Close the cable box on the right side of a welding robot's elbow. The cover comes off for harness work and keeps out spatter; it carries nothing.

Take the rear lower screw as zero, x forward and z up, on the box's flat machined rim.
- Four M5 threads: (0, 0), (0, 37), (189, −62), (189, 39).
- Outside corners of the rim: (−10, −11), (109, −72), (199, −72), (199, 51), (−10, 51), all rounded. The rim is about 6 mm wide. It is open over 42 mm of its sloping side, round (78, −53), where the cable sleeve enters; the sleeve's clamp stands close behind the gap.
- Two clamp screws that hold the cable sleeve have heads 8.5 mm across, at (60, −26.3) and (110, −51.7). They stand 4 mm out of the rim plane and must stay tight when the cover is removed.

Volume is 1,500 a year.

Nothing loads this cover and its rim is flat, so it can be a flat sheet: 2 mm DC01, laser-cut, tumbled and painted. It needs no bend and no tool of its own.

The outline follows the rim about 2 mm inside its edge. A casting's edge wanders a little, and a cover cut to the full size would stand proud somewhere and catch on things. It still laps the 6 mm rim by about 4 mm, and bridges the gap where the sleeve enters.

Four 5.5 mm holes take the M5 screws. Two 10 mm holes let the clamp screws' heads through with 0.75 mm to spare all round. The heads stand 2 mm out of the sheet, and the sleeve stays clamped while the cover is off.

The model, in CadQuery:

```python
"""Elbow cover. x looks forward and z up, as in the brief, but the origin lies on the elbow's joint axis: the brief's zero, the rear lower screw, is at (-42, -138, 141) on the rim plane. The outside looks along -y."""

import math
import cadquery as cq

CLEARANCE = 5.5  # M5
HEAD = 8.5  # ISO 4762: M5 head
COVER = 2
WIDE_CLAMP_SPAN = 56

ELBOW_BOX = [(-55, 128, 14), (66, 66, 30), (160, 66, 14), (160, 195, 14), (-55, 195, 12)]  # x, z, corner radius
ELBOW_RIGHT = -138
ELBOW_CLAMP = (43, 102)
ELBOW_CLAMP_ANGLE = math.radians(27)
ELBOW_COVER_SCREWS = [(-42, 178), (-42, 141), (147, 79), (147, 180)]
ELBOW_CLAMP_SCREWS = [
    (
        ELBOW_CLAMP[0] + s * WIDE_CLAMP_SPAN / 2 * math.cos(ELBOW_CLAMP_ANGLE),
        ELBOW_CLAMP[1] - s * WIDE_CLAMP_SPAN / 2 * math.sin(ELBOW_CLAMP_ANGLE),
    )
    for s in (-1, 1)
]
INSET = 5

side = cq.Workplane("XZ", origin=(0, ELBOW_RIGHT, 0))

cover = (
    side.polyline([(x, z) for x, z, _ in ELBOW_BOX])
    .close()
    .offset2D(-INSET)
    .extrude(COVER)
)
for x, z, r in ELBOW_BOX:
    corner = cq.selectors.NearestToPointSelector((x, ELBOW_RIGHT - COVER / 2, z))
    cover = cover.edges("|Y").edges(corner).fillet(r - INSET)

cover = cover.cut(side.pushPoints(ELBOW_COVER_SCREWS).circle(CLEARANCE / 2).extrude(COVER))

# The holes through which the clamp's screws show
cover = cover.cut(side.pushPoints(ELBOW_CLAMP_SCREWS).circle((HEAD + 1.5) / 2).extrude(COVER))

result = cover
```
